Back wall of a rack controller, carrying its connectors. Positions (u right, h up), mm, from the panel's centre, seen from behind.
- Outline 448×107; M4 threads at (±219.5,±49), (17.5,±35.75)
- Floor sheet: M3 screws from below at u=98, −17, −132, 19 ahead of the outer face
- Lid lip: M4 at (−20,45), (−140,45); its bend, inside radius 1.5, spans u=−155 to −5
- Receptacles: Ø32 at (43.2,23.5), M3 on 31.8 square; Ø25.5 at (111.5,26), M3 on 27 square
- Headers: 42.6×8.6 at (46,−43.1); 83.3×29 at (171,−32.9)
- D-sub 25 at (98,−41.1)
- 60 mm fan at (172.5,17.5), M3 on 50 square; soft filter outside, under a finger-safe grille, M3 on 67.5×47
- Inlet 28×47 at (−188,14), M3 40 apart
- Lamp M5 (78.5,36.5); earths M4 (30,−17.5), (−152,34), (−128,34)
- Outlet for 10 m³/h within u=−125 to −25, h=−30 to 37
- IP20, low mass, 400 yearly

This panel has dozens of openings, so it is laser cut from 1.5 mm aluminium 5052-H32, bent and powder coated. Pressed-in nuts let the receptacles and the inlet be screwed on from outside. Their holes and the earth points stay bare.

Three tabs, 49 mm wide and 24 mm long, bend inward along the bottom to meet the floor screws. The one at u = 98 fits between the two header openings, with about 4 mm of sheet left beside its reliefs. The strip under the headers is only 5.4 mm high, so the bare panel needs care in handling.

The fan's 57 mm opening keeps two upright webs, 2 mm wide, which hold the soft filter off the blades.

Air leaves by 39 slots of 4 × 16 mm, together 2,360 mm². At 10 m³/h that is 1.2 m/s, and no finger passes. A shallow recess in the top edge clears the inside of the lid's bend.

The model, in CadQuery:

```python
"""Rear panel."""

import math

import cadquery as cq

FOOT_H = 12
SHEET, BEND_R = 1.5, 1.5
BEND = SHEET + BEND_R
INNER_H = 53.5
BODY_W = 448
MID = FOOT_H + SHEET + INNER_H
CLEAR = {3: 3.4, 4: 4.5, 6: 6.6}
CLINCH_HOLE = {3: 4.2, 4: 5.4, 6: 8.7}


def grid(dx, dy, at=(0, 0)):
    return [(at[0] + i * dx / 2, at[1] + j * dy / 2) for i in (-1, 1) for j in (-1, 1)]


PORT_X = 219.5
PORT_H = 49
LID_FLANGE, LID_SCREWS = (150, 16), [(-20, 45), (-140, 45)]  # behind the rear panel
LID_X = -sum(u for u, _ in LID_SCREWS) / 2
PORTS = grid(2 * PORT_X, 2 * PORT_H)
WALL_SCREWS = [(-17.5, -35.75), (-17.5, 35.75)]
TABS, TAB_W, TAB_L, TAB_HOLE, RELIEF = (98, -17, -132), 49, 24, 19, (2, 3.8)
BEARING_SOCKET = dict(at=(43.2, 23.5), flange=41, pitch=31.8, barrel=37.4, bore=31, back=32)  # VG 95234, shell 22
MOTOR_SOCKET = dict(at=(111.5, 26), flange=35, pitch=27, barrel=30.8, bore=24.6, back=25.5)  # VG 95234, shell 18
SOCKETS = BEARING_SOCKET, MOTOR_SOCKET
SOCKET_HOLES = [p for s in SOCKETS for p in grid(s["pitch"], s["pitch"], s["at"])]
LAMP_AT = (78.5, 36.5)
LAMP_HOLE = 5.4
EARTH_BOLT_AT = (30, -17.5)
FAN_AT = (172.5, 17.5)
FAN_BORE = 57
FAN_PITCH = 50
FAN_HOLES = grid(FAN_PITCH, FAN_PITCH, FAN_AT)
GRILLE_PITCH = (67.5, 47)
GRILLE_HOLES = grid(*GRILLE_PITCH, FAN_AT)
INLET_AT = (-188, 14)
INLET_CUT = (28.5, 47.5)
INLET_PITCH = 40
INLET_HOLES = [(INLET_AT[0] + s * INLET_PITCH / 2, INLET_AT[1]) for s in (-1, 1)]
EARTH_STUDS = [(-152, 34), (-128, 34)]
VENT_AT, VENT, VENT_PITCH, VENT_COUNT = (-76, 6), (16, 4), (7, 20), (13, 3)  # air outlet
BOARD_T = 1.6
LOW_POST = 6
BOARD_Z = FOOT_H + LOW_POST
BOARD_TOP = BOARD_Z + BOARD_T
PITCH = 5.08
HEADER_H = 8.6
DECK = 20.4
SENSOR_U, SERIAL_U, REMOTE_U = 46, 98, 171
DSUB_POSTS = 47.04
DSUB_AXIS = 6.3
DSUB_WINDOW = (41, 10.8)
JACK_POSTS = [(SERIAL_U + s * DSUB_POSTS / 2, BOARD_TOP + DSUB_AXIS - MID) for s in (-1, 1)]


def window(points, size, r):
    """Cutter for round-cornered openings in the sheet."""
    return cq.Workplane("XY").pushPoints(points).rect(*size).extrude(-SHEET).edges("|Z").fillet(r)


def flange(at, out, normal, width, height):
    """A flange; at is the middle of the bend's start, on its outside."""
    c = math.sqrt(0.5)
    return (
        cq.Workplane(cq.Plane(at, out, normal))
        .moveTo(0, 0)
        .threePointArc((BEND * c, BEND - BEND * c), (BEND, BEND))
        .lineTo(BEND, height)
        .lineTo(BEND_R, height)
        .lineTo(BEND_R, BEND)
        .threePointArc((BEND_R * c, BEND - BEND_R * c), (0, SHEET))
        .close()
        .extrude(width / 2, both=True)
    )


def reliefs(points, width):
    """Cutter for the room for flanges along an edge of the sheet."""
    ends = [(x + s * (width + RELIEF[0]) / 2, y) for x, y in points for s in (-1, 1)]
    return (
        cq.Workplane("XY")
        .pushPoints(points)
        .rect(width + RELIEF[0], 2 * BEND)
        .extrude(-SHEET)
        .union(window(ends, (RELIEF[0], 2 * RELIEF[1]), 0.7))
    )


board = BOARD_TOP - MID
panel = (
    window([(0, 0)], (BODY_W, 2 * INNER_H), 1)
    .cut(reliefs([(u, -INNER_H) for u in TABS], TAB_W))
    .cut(window([(-LID_X, INNER_H)], (LID_FLANGE[0] + 2 * RELIEF[0], 2 * BEND_R), 0.7))  # for the top cover's bend
)

for points, d in (
    (LID_SCREWS, CLINCH_HOLE[4]),
    (PORTS + [(-x, h) for x, h in WALL_SCREWS] + [EARTH_BOLT_AT], CLEAR[4]),
    (SOCKET_HOLES + GRILLE_HOLES + INLET_HOLES, CLINCH_HOLE[3]),
    *(([s["at"]], s["back"] + 0.5) for s in SOCKETS),
    ([FAN_AT], FAN_BORE),
    (FAN_HOLES, 3),
    (EARTH_STUDS, 4),
    ([LAMP_AT], LAMP_HOLE),
    (JACK_POSTS, 3.6),
):
    panel = panel.cut(cq.Workplane("XY").pushPoints(points).circle(d / 2).extrude(-SHEET))

# webs keep the mat out of the fan
panel = panel.union(
    cq.Workplane("XY", origin=(*FAN_AT, 0))
    .rarray(FAN_BORE / 3, 1, 2, 1)
    .rect(2, FAN_BORE)
    .extrude(-SHEET)
)

panel = (
    panel.cut(window([(SERIAL_U, board + DSUB_AXIS)], DSUB_WINDOW, 0.5))
    .cut(window([(SENSOR_U, board + HEADER_H / 2)], (8 * PITCH + 3, HEADER_H + 1.4), 0.5))
    .cut(window([(REMOTE_U, board + (DECK + HEADER_H) / 2)], (16 * PITCH + 3, DECK + HEADER_H + 1.4), 0.5))
    .cut(window([INLET_AT], INLET_CUT, 1))
    .cut(
        cq.Workplane("XY", origin=(*VENT_AT, 0))
        .rarray(*VENT_PITCH, *VENT_COUNT)
        .slot2D(*VENT, 90)
        .extrude(-SHEET)
    )
)

for u in TABS:
    panel = panel.union(flange((u, BEND - INNER_H, 0), (0, -1, 0), (1, 0, 0), TAB_W, TAB_L))

result = panel.cut(
    cq.Workplane("XZ", origin=(0, -INNER_H, 0))
    .pushPoints([(u, -TAB_HOLE) for u in TABS])
    .circle(CLINCH_HOLE[3] / 2)
    .extrude(-BEND)
)
```
